Needed 200 times a year, this part passes up to 1.1 N m at 3,600 rpm from a belt pulley to the wave generator of a robot's wrist reducer. Take as datum the inner face of the inner of two 8 mm bore bearings: going outward, the bearings and the lip seal between them fill 15.5 mm, and the keyed pulley's hub follows up to a recess floor at 23.9 mm, where a countersunk M3 end washer goes. Going inward, the generator's 8 mm bore, with a flat 3.52 mm from the axis, starts at 1.5 mm and ends at 7.5 mm against a web with a hole for an M4 screw. The belt pulls sideways with about 75 N plus its tension, and the bearings must not be squeezed when the ends are screwed up.

Both ends must be screwed tight without loading the bearings, so each end screw has to pull against the shaft itself. On the pulley's side the shaft ends at 24 mm, 0.1 mm beyond the recess floor. The washer meets the shaft first and leaves the pulley 0.1 mm of float. On the other side the generator's web is drawn against the shaft's end at 7.5 mm.

Between them an 11 mm collar, 1.3 mm long, gives the inner bearing its shoulder and stops 0.2 mm short of the generator.

The pulley's keyseat is 2 mm wide and 1.2 mm deep and runs out at the end. With 6.8 mm of depth left there round the M3 thread, 16 × 1,110 × 6.8 / (π × (6.8⁴ − 3⁴)) is about 19 N/mm², which C45 carries without hardening. A milled flat, 0.5 mm deep, drives the generator.

I turn it from both ends, cut flat, keyseat and threads, and grind the 8 mm diameter for the bearings and the seal's lip.

The part in CadQuery (millimetres):

```python
"""J5 shaft. Z points outward, towards the pulley; the inner bearing's inner face, the brief's datum, lies at z = 52.5."""

import cadquery as cq

PITCH = {3: 0.5, 4: 0.7}
TAP_DRILL = {3: 2.5, 4: 3.3}
DRILL_POINT = 0.3


def tapped(z, way, m, depth):
    """The metal that a tapped hole on the axis takes away, from its mouth at z along way (1 up, -1 down)."""
    r, small = m / 2, TAP_DRILL[m] / 2
    end = depth + 3 * PITCH[m]
    edge = [(0, 0), (r, 0), (r, depth), (small, depth), (small, end), (0, end + DRILL_POINT * TAP_DRILL[m])]
    return (
        cq.Workplane("XZ")
        .polyline([(a, z + way * b) for a, b in edge])
        .close()
        .revolve(360, (0, 0), (0, 1))
    )


CHEEK_IN = 60
EDGE_BREAK = 0.5
SHAFT_FLAT, KEY_PROUD = 0.5, 0.8  # parallel keys DIN 6885
WAVE_SHAFT_END = 15
CARTRIDGE_IN = 52.5
INPUT_D = 8
PULLEY_OUT = 78.5
INPUT_KEY = 2
KEY_LONG = 8
INPUT_END = PULLEY_OUT - 2
END_FLOAT = 0.1
END_SCREW_M, END_SCREW_LENGTH = 3, 8
KEY_SUNK = INPUT_KEY - KEY_PROUD
J5_SHAFT_END = CHEEK_IN - WAVE_SHAFT_END
COLLAR_D, COLLAR_START = 11, 51.2

# turned body, with a chamfer on each free edge
r, collar_r = INPUT_D / 2, COLLAR_D / 2
c = 0.3 * (CARTRIDGE_IN - COLLAR_START)
body = (
    cq.Workplane("XZ")
    .polyline([
        (0, J5_SHAFT_END),
        (r - EDGE_BREAK, J5_SHAFT_END),
        (r, J5_SHAFT_END + EDGE_BREAK),
        (r, COLLAR_START),
        (collar_r - c, COLLAR_START),
        (collar_r, COLLAR_START + c),
        (collar_r, CARTRIDGE_IN - c),
        (collar_r - c, CARTRIDGE_IN),
        (r, CARTRIDGE_IN),
        (r, INPUT_END - EDGE_BREAK),
        (r - EDGE_BREAK, INPUT_END),
        (0, INPUT_END),
    ])
    .close()
    .revolve(360, (0, 0), (0, 1))
)

# flat at the inner end
flat_start, flat_end = J5_SHAFT_END - 5, 51.1
shaft_flat = (
    cq.Workplane("XY", origin=(r - SHAFT_FLAT, 0, flat_start))
    .box(SHAFT_FLAT, 18, flat_end - flat_start, centered=(False, True, False))
)

# seat of the pulley's key, open at the shaft's end
key_start = INPUT_END - END_FLOAT - KEY_LONG
key_seat = (
    cq.Workplane("XY", origin=(r - KEY_SUNK, 0, key_start))
    .box(KEY_SUNK, INPUT_KEY, INPUT_END + 3 - key_start, centered=(False, True, False))
    .edges("|X")
    .fillet(INPUT_KEY / 2 - 0.01)
)

# threads for the end screws
end_screw_depth = END_SCREW_LENGTH - (PULLEY_OUT - INPUT_END) + 2 * PITCH[END_SCREW_M]

result = (
    body
    .cut(shaft_flat)
    .cut(key_seat)
    .cut(tapped(INPUT_END, -1, END_SCREW_M, end_screw_depth))
    .cut(tapped(J5_SHAFT_END, 1, 4, 9.5))
)
```
